- Joins a paint atomizer's nose to a robot's tool flange and encloses its valves and hoses.
- Datum: the flange's face and axis. The spray axis crosses that axis 68 mm ahead, at 60°.
- Flange: recess 92 mm wide and 3 mm deep, through-bore 75 mm, a 3 mm dowel standing 3 mm proud at 52.5 mm from the axis, on the side from which the spray axis leans away. Its union nut has an M120 x 1.5 inside thread.
- The nose seats 84 mm beyond the crossing point. Its nut is M154 x 1.5, and the turbine's 106 mm body enters 8 mm deep.
- A valve block behind the turbine reaches 44 mm from the spray axis and 40 mm back. Two valves, 24 mm wide, stand out 58 mm behind it: one on the spray axis, one 28 mm from it toward the inside of the bend.
- The whole head may weigh 15 kg, which puts 21 N m on the flange.
- Live at 100 kV, in overspray, wiped with solvent.
- 300 a year.

This is a bent, hollow body with accurate ends. At 300 a year, a sand casting in aluminium round a core gives the bend cheaply, and each end is then turned and threaded in its own chucking.

The bend has a 90 mm radius, 120 mm outside and 100 mm inside. The bore clears the valve block by 6 mm in the straight end. Block and valves reach on into the bend, where the gap grows to 9 mm at the block's back and is at least 12 mm at the valves. The 10 mm wall is there for casting, not for strength: 21 N m gives only 21,000 / 87,800 = 0.24 MPa.

At the flange a 92 mm pilot, 2.8 mm long, centres the elbow without touching the recess's floor. A 3.1 mm hole over the dowel sets its direction. The bore narrows to 75 mm there, to match the flange. At the other end the outside flares to the M154 x 1.5 thread, and a 106 mm counterbore, 8 mm deep, centres the turbine. Paint covers the outside between the two threads. Threads, pilot, counterbore and end faces stay bare: the nuts must run freely, and the wrist takes its charge from the turbine through this elbow, so paint on the seats could leave it floating and sparking.

CAD program (CadQuery, mm):

```python
"""Atomizer elbow."""

import math
import cadquery as cq

BORE_R = 37.5
KNEE = 68
KNEE_ANGLE = 60
KNEE_R = 90
GUN_THREAD = 120
NOSE_THREAD = 154
NOSE_Z = 84
LEAN = math.radians(KNEE_ANGLE)
UP = cq.Plane.named("XZ")
NOSE = cq.Plane(origin=(0, 0, KNEE), xDir=(math.cos(LEAN), 0, -math.sin(LEAN)), normal=(0, -1, 0))


def turned(plane, *points):
    """The solid that an outline of (radius, height) sweeps about the plane's y axis."""
    return cq.Workplane(plane).polyline(points).close().revolve(360, (0, 0), (0, 1))


GUN_DOWEL = (-52.5, 0, 0)      # clocks the atomizer on the tool flange
KNEE_REACH = KNEE_R * math.tan(math.radians(KNEE_ANGLE / 2))
start = KNEE - KNEE_REACH


def gun_bend(r):
    return cq.Workplane("XY", origin=(0, 0, start)).circle(r).revolve(KNEE_ANGLE, (KNEE_R, 0), (KNEE_R, 1))


def gun_outer():
    r, flare = GUN_THREAD / 2, NOSE_THREAD / 2
    foot = turned(
        UP,
        (0, -2.8), (45.48, -2.8), (45.98, -2.3), (45.98, 0),
        (r - 1, 0), (r, 1), (r, 8.5), (r - 1.1, 8.5), (r - 1.1, 11.5), (r, 11.5),
        (r, start), (0, start),
    )
    nose = turned(
        NOSE,
        (0, KNEE_REACH), (r, KNEE_REACH), (r + 2, KNEE_REACH + 5),
        (flare, NOSE_Z - 12.5), (flare, NOSE_Z - 1), (flare - 1, NOSE_Z), (0, NOSE_Z),
    )
    return gun_bend(r).union(foot).union(nose)


def gun_room(past=10):
    r = 50
    foot = turned(UP, (0, -past), (BORE_R, -past), (BORE_R, 7), (r, start), (0, start))
    nose = turned(
        NOSE,
        (0, KNEE_REACH), (r, KNEE_REACH), (r, NOSE_Z - 8),
        (53, NOSE_Z - 8), (53, NOSE_Z + past), (0, NOSE_Z + past),
    )
    return gun_bend(r).union(foot).union(nose)


# a blind hole, ending in the drill's point
d, depth = 3.1, 4
dowel_hole = turned(
    cq.Plane.named("XZ", origin=GUN_DOWEL),
    (0, -1.5), (d / 2, -1.5), (d / 2, depth), (0, depth + 0.3 * d),
)

result = gun_outer().cut(gun_room()).cut(dowel_hole)
```
